A quadcopter's power board hangs under its belly, 50 mm square, from a flat plastic sheet of the same size. This piece holds the two together and apart; 3,000 a year. The datum is the board's middle, x toward the nose, seen from above.

- Sixteen solder pads line the board's edges, their inner sides 18.5 mm from the middle. The battery's two leads are soldered at (13, 0) and (13.5, -11.5), in 3 mm holes.
- No joint may touch this piece or the sheet. Two alarm wires, 0.9 mm thick, also lie on the board's upper face at its front edge.
- The board has a 15 mm hole in its middle.
- Board and wires weigh about 35 g, or 0.9 N at full climb without the recording camera (2.5 times gravity), and shake with the rotors.
- The gap may be 3 mm at most, to keep the belly off the ground.
- Dry outdoor use.

Holding, spacing and damping are one job for adhesive foam, with no screws near live joints. It is die-cut from strip that has adhesive on both faces.

The thickness is 2 mm. That leaves 1.1 mm over the alarm wires and stays inside the 3 mm gap. A 35 mm square ends 17.5 mm from the middle, 1 mm short of the edge pads, so their joints stand in free air.

The battery's joints lie further in. One corner is therefore cut away, ahead of x = 9 and to the right of y = 4.5. That clears the nearer hole by 2.5 mm, and one plain notch serves both leads. The corners have a 3 mm radius.

After the notch and the board's own hole, some 850 mm² still holds. The load of 0.9 N is about 1 kPa on it, so the adhesive has ample reserve.

The part in CadQuery (millimetres):

```python
"""Board pad. Lies inside the edge pads and is notched round the battery lead's, so that every solder joint stands in free air."""

import cadquery as cq

CORNER_R = 3
PDB_TAPE_W = 35
PDB_TAPE_T = 2
PDB_TAPE_NOTCH = (9, 4.5)


def board_pad_corners():
    edge, (x, y) = PDB_TAPE_W / 2, PDB_TAPE_NOTCH
    return [(edge, edge), (-edge, edge), (-edge, -edge), (x, -edge), (x, y), (edge, y)]


pad = (
    cq.Workplane("XY")
    .polyline(board_pad_corners())
    .close()
    .extrude(PDB_TAPE_T)
    .edges("|Z")
    .fillet(CORNER_R)
)

result = pad
```
